Design the swinging piece that lets a robot's vertical axis make a full turn and still hit a solid stop. A dog on the turning head pushes its tip from one side to the other. Make 1,500 a year.

- It pivots on a 35.6 mm post, with 26.9 mm between seat and post head.
- Its tip centre lies 98 mm from the pivot.
- At 31° either way, a 30 mm polyurethane buffer meets its flank, 52 mm from the pivot and 14 mm off the centreline.
- At 40°, its tip is caught between two parallel faces 48 mm apart, and squeezed by 22 kN without yielding.
- In a crash at speed the tip should crush before the castings break.
- It must never bind. Dust and chips.

The squeeze at the tip sets the material. I make the tip a ring, 48 mm outside and 26 inside, because a ring crushes in a crash where a solid disc would pass the blow on. In 25.4 mm plate its section modulus is 25.4 × 11² / 6 = 512 mm³. Bending is 0.318 × 22,000 × 18.5 / 512 = 253 MPa, or about 316 at the inner edge with curvature. S355 holds that; S235 would yield.

The same 25.4 mm leaves 1.5 mm of end play under the post's head, so a thick plate still swings. The eye is 36 mm, for 0.4 mm of play, inside a 68 mm boss. The arm is 28 mm wide to meet the buffers, with 10 mm fillets at both ends. It is laser-cut, the ring's hole is drilled, and zinc keeps rust off the pivot. The eye is cut 2 mm small and then bored to 36 mm, because a laser's cut through plate this thick can taper and stray by as much as the 0.4 mm of play, and the lever would bind.

The part in CadQuery (millimetres):

```python
"""Stop lever."""

import cadquery as cq

LEVER_LENGTH = 98
LEVER_HALF = 14
LEVER_T = 25.4
LEVER_EYE = 36
LEVER_RING = (26, 48)

lever = (
    cq.Workplane("XY")
    .circle(LEVER_EYE / 2 + 16)
    .extrude(LEVER_T)
    .union(
        cq.Workplane("XY")
        .center(0, -LEVER_LENGTH / 2)
        .rect(2 * LEVER_HALF, LEVER_LENGTH)
        .extrude(LEVER_T)
    )
    .union(
        cq.Workplane("XY")
        .center(0, -LEVER_LENGTH)
        .circle(LEVER_RING[1] / 2)
        .extrude(LEVER_T)
    )
    .edges("|Z")
    .filter(lambda e: abs(e.Center().x) < LEVER_HALF + 1)
    .fillet(10)
)

result = (
    lever.faces(">Z")
    .workplane(origin=(0, 0, LEVER_T))
    .hole(LEVER_EYE)
    .faces(">Z")
    .workplane(origin=(0, -LEVER_LENGTH, LEVER_T))
    .hole(LEVER_RING[0])
)
```
